When a 480 V breaker opens on a 14 kA fault, an arc burns between its contacts. A stack of ten identical plates in each of the three poles has to pull it in, split it and cool it. At 3,000 breakers a year we need 90,000 plates.

The plates sit between two upright insulating cheeks, 1 mm thick, with inner faces 20 mm apart. Measure from the cheeks' front edges and the middle of the pole.
- Each cheek has a slot for every plate, 10 mm long and 1.2 high, centred 9 mm back. The slots are at 2.8 mm pitch.
- The moulded pocket round the cheeks is 23.1 mm wide at its narrowest.
- The contacts are 7 mm across. The moving one sweeps up through the lower part of the stack, its centre 4 to 5.6 mm back, furthest when closed; keep 2 mm off it.
- A barrier stands 21.5 mm back. Leave at least 3 mm in front of it for the gas to rise.

The stack must hold together as one unit before it goes into the breaker.

Steel does the pulling: the arc's own magnetic field draws it toward iron, which copper or brass would not do. At 90,000 a year the plate has to be a plain stamping, so it is 1.2 mm DC01, zinc plated.

The body is 20 mm wide, to fit between the cheeks, and 18 long, which leaves 3.5 mm for gas in front of the barrier. At 2.8 mm pitch the air between plates is 1.6 mm, and each plate that the arc enters makes one more short arc in series, which needs a voltage of its own.

A notch opens toward the contacts. It is nearly 13 mm wide at the mouth and 11 further in, and clears the closed contact by 2.1 mm. Then it narrows to a rounded point about 13 mm deep, so the arc is led away from the contacts into solid steel.

On each side a tab, 10 mm long, passes through the cheek's slot and is spread to 11 mm outside it. That locks the stack without screws. Over the spread tabs it measures 22.8 mm, inside the pocket.

The model, in FreeCAD:

```python
"""Arc plate. Its tabs are spread outside the cheeks."""

import FreeCAD as App
import Part
from FreeCAD import Vector

CHUTE_W = 22
ARC_PLATE_T = 1.2
ARC_PLATE_L = 18
ARC_NOTCH = [(-6.5, -1), (-5.5, 8), (0, 13.5), (5.5, 8), (6.5, -1)]
CHEEK_T = 1
ARC_TAB_W, ARC_TAB_Y, ARC_STAKE = 10, 9, (11, 0.4)


def round_corners(solid, r):
    """Fillets the upright edges of a flat piece."""
    upright = [e for e in solid.Edges if e.BoundBox.ZLength > ARC_PLATE_T / 2]
    return solid.makeFillet(r, upright)


staked = True

head, high = ARC_STAKE if staked else (ARC_TAB_W, ARC_STAKE[0] * ARC_STAKE[1] / ARC_TAB_W)

width = CHUTE_W - 2 * CHEEK_T
plate = round_corners(Part.makeBox(width, ARC_PLATE_L, ARC_PLATE_T, Vector(-width / 2, 0, 0)), 1)

tabs = [Part.makeBox(CHUTE_W, ARC_TAB_W, ARC_PLATE_T, Vector(-CHUTE_W / 2, ARC_TAB_Y - ARC_TAB_W / 2, 0))]
for x in (CHUTE_W / 2, -CHUTE_W / 2 - high):
    tabs.append(Part.makeBox(high, head, ARC_PLATE_T, Vector(x, ARC_TAB_Y - head / 2, 0)))
plate = plate.multiFuse(tabs)

points = [Vector(x, y, 0) for x, y in ARC_NOTCH]
notch = Part.Face(Part.makePolygon(points + points[:1])).extrude(Vector(0, 0, ARC_PLATE_T))
plate = plate.cut(round_corners(notch, 0.8))

result = plate.removeSplitter()
Part.show(result)
```
